An air cylinder's 25 mm stroke has to become a 40 mm stroke of a sliding quill, in the opposite direction, about once every 25 s. The part swings on a 12 mm shaft in a plain bush 16 mm outside and 10 mm long; the cylinder's 10 mm pin moves in a straight line 45 mm above this pivot and the quill's 10 mm pin in a parallel line 72 mm below it, each equally far to both sides, and both pins cross slots 10.2 mm wide, the lower with its floor 86 mm below the pivot. At 6 bar the cylinder pushes with 1178 N while the quill stands against its stop, a shock absorber's 9 mm cap lands on the part's edge 41 mm below the pivot, and 80 parts are needed a year.

The pins run straight while the lever swings 15.5 degrees each way, so their distance from the pivot changes: 72 to 74.7 mm below, 45 to 46.7 mm above. Both ends are therefore open forks. The lower slot runs from 66 to 81 mm and the upper from 38 to 53, so each pin stays inside with at least 1 mm to spare.

- Thickness, 10 mm: it fits the 10.2 mm slots, which guide it sideways, and it covers the shock absorber's cap.
- Width: 22 mm along the arms, growing to about 31 mm round the bush.
- Strength: the upper prongs are the weakest place. At full swing the pin presses square to the prong with 1178 / cos 15.5° = 1223 N. The worst section lies within the slot's rounded root, 6.2 mm from the pin's centre, where the prong is 6.66 mm wide: 1223 × 6.2 / (10 × 6.66²/6) gives about 103 MPa.
- Wear: the pins slide in the forks at every stroke. The lever is milled from 42CrMo4 and nitrided, and the bush's seat is honed afterwards.
- Lower end: it stays about 5 mm above the slot's floor.

CAD program (build123d, mm):

```python
"""Quill lever."""

from build123d import *

LEVER_LONG, LEVER_SHORT, LEVER_T, LEVER_PIN = 72, 45, 10, 10
ADD, CUT = Mode.ADD, Mode.SUBTRACT
X, Y, Z = Vector(1, 0, 0), Vector(0, 1, 0), Vector(0, 0, 1)
ORIGIN = [(0, 0, 0)]


def aim(at, way, across=None):
    """A place whose z points along way."""
    return Plane(origin=at, z_dir=way, x_dir=across or (Y if abs(Vector(way).X) > 0.9 else X - Vector(way) * Vector(way).X)).location


def boss(d, length, places=ORIGIN, way=Z, mode=ADD):
    with Locations(*[aim(p, way) for p in places]):
        Cylinder(d / 2, length, align=(Align.CENTER, Align.CENTER, Align.MIN), mode=mode)


def drill(d, depth, places=ORIGIN, way=Z):
    boss(d, depth, places, way, CUT)


def outline(corners):
    """A sketch through corners (u, v) or (u, v, radius)."""
    points = [c[:2] for c in corners]
    turn = sum(a[0] * b[1] - b[0] * a[1] for a, b in zip(points, points[1:] + points[:1]))
    with BuildSketch(mode=Mode.PRIVATE) as shape:
        Polygon(*(points if turn > 0 else points[::-1]), align=None)
        for u, v, radius in (c for c in corners if len(c) > 2):
            fillet(shape.vertices().sort_by_distance((u, v, 0))[0], radius)
    return shape.sketch


def symmetric(half):
    return outline(half + [(-c[0], *c[1:]) for c in reversed(half)])


def slot(length, width, at=(0, 0), angle=0):
    with BuildSketch(mode=Mode.PRIVATE) as shape:
        with Locations(at):
            SlotOverall(length, width, rotation=angle)
    return shape.sketch


def prism(sketch, start, end, plane=Plane.XY, mode=ADD):
    extrude(plane.offset(start) * sketch, amount=end - start, dir=plane.z_dir, mode=mode)


low, high = LEVER_LONG + 9, LEVER_SHORT + 8
with BuildPart() as lever:
    prism(symmetric([(11, -low, 3), (11, -28, 20), (16, 0, 20), (11, 28, 20), (11, high, 3)]), -LEVER_T / 2, LEVER_T / 2)
    drill(16, LEVER_T, [(0, 0, -LEVER_T / 2)])
    for end in (-low, high):
        prism(slot(30, LEVER_PIN + 0.05, (0, end), 90), -LEVER_T / 2, LEVER_T / 2, mode=CUT)

result = lever.part
```
